When the wearer of a prosthetic knee kneels, the front of its aluminium shell meets the floor. This part protects both and stops the knee from slipping.

- Shell front: a body of revolution about the vertical shin axis. Three 4 mm holes lie on the centre line, at 0, 16 and 32 mm above the lowest, which is the datum.
- Outside radius at the holes: 33.9, 35.0 and 36.1 mm. The taper is steady to 41 mm, then rounds over at 22.5 mm radius to the rim at 57 mm.
- Wall at the holes: 2.5, 2.6 and 3.1 mm; at least 5 mm is free behind it.
- Stay below the rim and within 4 mm of the shell's surface.
- Load: 1,226 N, a 125 kg wearer on one knee.
- Rain, sweat, grit, -10 to 50 °C.
- Replaceable from outside without tools.
- 800 a year.

The pad has to grip, cushion a little and come off by hand, so I want a tough rubbery plastic: TPU, injection moulded with its fixings in one piece. It is an upright ellipse, 25.2 mm wide and 60 mm high, which covers all three holes and stays below the rim. An ellipse has no corner for a trouser leg to lift. The floor is flat and the pad curves at about 37 mm radius, so with the taper flat on the floor only a strip down the middle bears: pressed in by 0.1 to 0.3 mm, it is 5 to 9 mm wide and some 50 mm long. There 1,226 N averages 3 to 5 MPa, which a TPU of about 85 Shore A carries at that squeeze, so 1.8 mm of thickness is enough, and the back follows the shell so that the load goes straight into the metal. The outer edge is rounded at 1 mm.

Three pegs hold it. Each is 4.2 mm in its 4 mm hole, so it sits tight, and ends in a 4.8 mm barb just behind the wall. The neck length differs from peg to peg because the wall does. A 2 mm hole up the middle lets the barb fold as it passes through, and also lets it strip from the mould. The barbs end about 2 mm behind the wall.

The model, in CadQuery:

```python
"""Kneeling pad. x points to the rear and z up the shin axis; the origin is on that axis at the pad's mid-height, 19 mm above the lowest hole.
Heights in the constants count from the shell's lower end, which puts the lowest hole at 196."""

import math
import cadquery as cq

COLLAR_R = 17.7
SKIN = [(COLLAR_R, 25.6, 12), (28.8, 47.1, 135), (34.1, 74.8, 60), (30.7, 150.4, 900), (37.4, 247.2, 22.5), (29.2, 255.5)]
ROOM_FLOOR = [(29.7, 50), (29.7, 168, 200), (33, 222, 60), (33, 256)]
SQUEEZE, BARB = 0.2, 0.4  # of soft plugs: on the diameter, and a side beyond the hole
PAD_Z, PAD_HALF, PAD_T, PAD_EDGE = 215, (12.6, 30), 1.8, 1
PAD_PEGS, PAD_PEG_D = (196, 212, 228), 4


def corner_arc(before, corner, after):
    """Start, middle, end and centre of the tangent arc at a corner (a, b, radius)."""
    here, r = cq.Vector(corner[0], corner[1]), corner[2]
    back = (cq.Vector(before[0], before[1]) - here).normalized()
    on = (cq.Vector(after[0], after[1]) - here).normalized()
    half = math.acos(back.dot(on)) / 2
    inward = (back + on).normalized()
    reach = r / math.tan(half)
    return here + back * reach, here + inward * (r / math.sin(half) - r), here + on * reach, here + inward * (r / math.sin(half))


def turned(profile):
    """A half section (radius, height) revolved about z; corners with a third number are rounded."""
    section = cq.Workplane("XZ").moveTo(*profile[0][:2])
    for before, corner, after in zip(profile, profile[1:], profile[2:]):
        if len(corner) < 3:
            section = section.lineTo(*corner)
        else:
            start, mid, end, _ = corner_arc(before, corner, after)
            section = section.lineTo(start.x, start.y).threePointArc((mid.x, mid.y), (end.x, end.y))
    return section.lineTo(*profile[-1][:2]).close().revolve(360, (0, 0), (0, 1))


def radius_at(profile, z):
    for before, corner, after in zip(profile, profile[1:], profile[2:]):
        if len(corner) == 3:
            start, mid, end, centre = corner_arc(before, corner, after)
            if start.y <= z <= end.y:
                return centre.x + math.copysign(math.sqrt(corner[2] ** 2 - (z - centre.y) ** 2), mid.x - centre.x)
    for (r0, z0, *_), (r1, z1, *_) in zip(profile, profile[1:]):
        if z0 <= z <= z1:
            return r0 + (r1 - r0) * (z - z0) / (z1 - z0)


def knee_skin(grow=0):
    """The shell's front, about the middle of the pad."""
    rows = [(r + grow, z - PAD_Z, *rest) for r, z, *rest in [SKIN[2][:2], *SKIN[3:]]]
    return turned([(0, rows[0][1]), *rows, (0, rows[-1][1])])


def pad_outside():
    return (
        cq.Workplane("YZ", origin=(-20, 0, 0))
        .ellipse(*PAD_HALF)
        .extrude(-25)
        .intersect(knee_skin(PAD_T))
        .faces("%EXTRUSION")
        .edges()
        .filter(lambda e: e.BoundingBox().xmax < -25)
        .fillet(PAD_EDGE)
    )


def pad_peg(z):
    """Hollow peg whose barb snaps behind the shell's front wall."""
    r, skin = (PAD_PEG_D + SQUEEZE) / 2, radius_at(SKIN, z)
    neck = skin - radius_at(ROOM_FLOOR, z) + 0.3
    profile = [(-0.5, 1), (-0.5, r), (neck, r), (neck + 0.2, PAD_PEG_D / 2 + BARB), (neck + 1.8, r - 0.4), (neck + 1.8, 1)]
    return cq.Workplane("XY", origin=(-skin, 0, z - PAD_Z)).polyline(profile).close().revolve(360, (0, 0), (1, 0))


pad = pad_outside().cut(knee_skin())
for z in PAD_PEGS:
    pad = pad.union(pad_peg(z))

result = pad
```
